A floor-cleaning machine is strapped down in a van by two steel lugs, one on each side. Each lug needs a mount under the chassis that outlives it.

- The chassis floor above is 6 mm mild steel, welded and powder coated. Its flat underside is the datum.
- The lug is 8 mm thick and 70 mm wide at its head. It lies flat against the mount's upright outer face, and its top edge is 3 mm below the datum.
- Two countersunk M6 × 16 screws hold the lug, 46 mm apart and 14 mm below the datum. They go in from outside; nobody can reach a nut behind.
- The strap pulls at a hole 106 mm below the datum, with 1,000 N along the machine and 500 N outward.
- Wet floors, detergent and road dirt.
- 600 a year.

The outward pull decides this part. It acts 106 mm below the chassis, so it bends the mount with 53 Nm at its weld. I use a flat plate of mild steel, 70 mm wide like the lug's head and 6 mm thick, which welds to the chassis by its top edge and is coated with it. There 53,000 / (70 × 6² / 6) gives 126 MPa. The pull along the machine adds about 22, which is still well under the steel's 235.

Both holes are tapped M6 through the full 6 mm, because no nut can be held behind. The plate hangs 26 mm down, which leaves 12 mm below the screws' centres. On the outer face the weld's leg must stay under 3 mm, or it holds the lug's head off the plate. So small a run on 6 mm steel only seals the seam. The load goes to a 4 mm fillet along the whole inner face, where the outward pull tries to open the joint. With the plate's outer edge bearing on the chassis 6 mm away, the fillet's 2.8 mm throat sees 53,000 / (6 × 70 × 2.8), or 45 MPa, and the pull along the machine adds 106,000 / (2.8 × 70² / 6), or 46. A fillet in this steel may carry about 200.

It is a plain rectangle cut by laser, with no bend. The lug can be replaced without touching a weld.

The model, in CadQuery:

```python
"""Lug plate. y runs up from the floor, with the chassis's underside at y = PAN_Z; z runs outward from the plate's outer face."""

import cadquery as cq

SIDES = (-1, 1)
PAN_Z = 196
PLATE_T = 6
TIE_DOWN_HEAD = 70

LUG_HOLES = [(i * (TIE_DOWN_HEAD / 2 - 12), 182) for i in SIDES]

result = (
    cq.Workplane("XY", origin=(0, 170, -PLATE_T))
    .box(TIE_DOWN_HEAD, PAN_Z - 170, PLATE_T, centered=(True, False, False))
    .faces(">Z")
    .workplane(origin=(0, 0, 0))
    .pushPoints(LUG_HOLES)
    .hole(6)
)
```
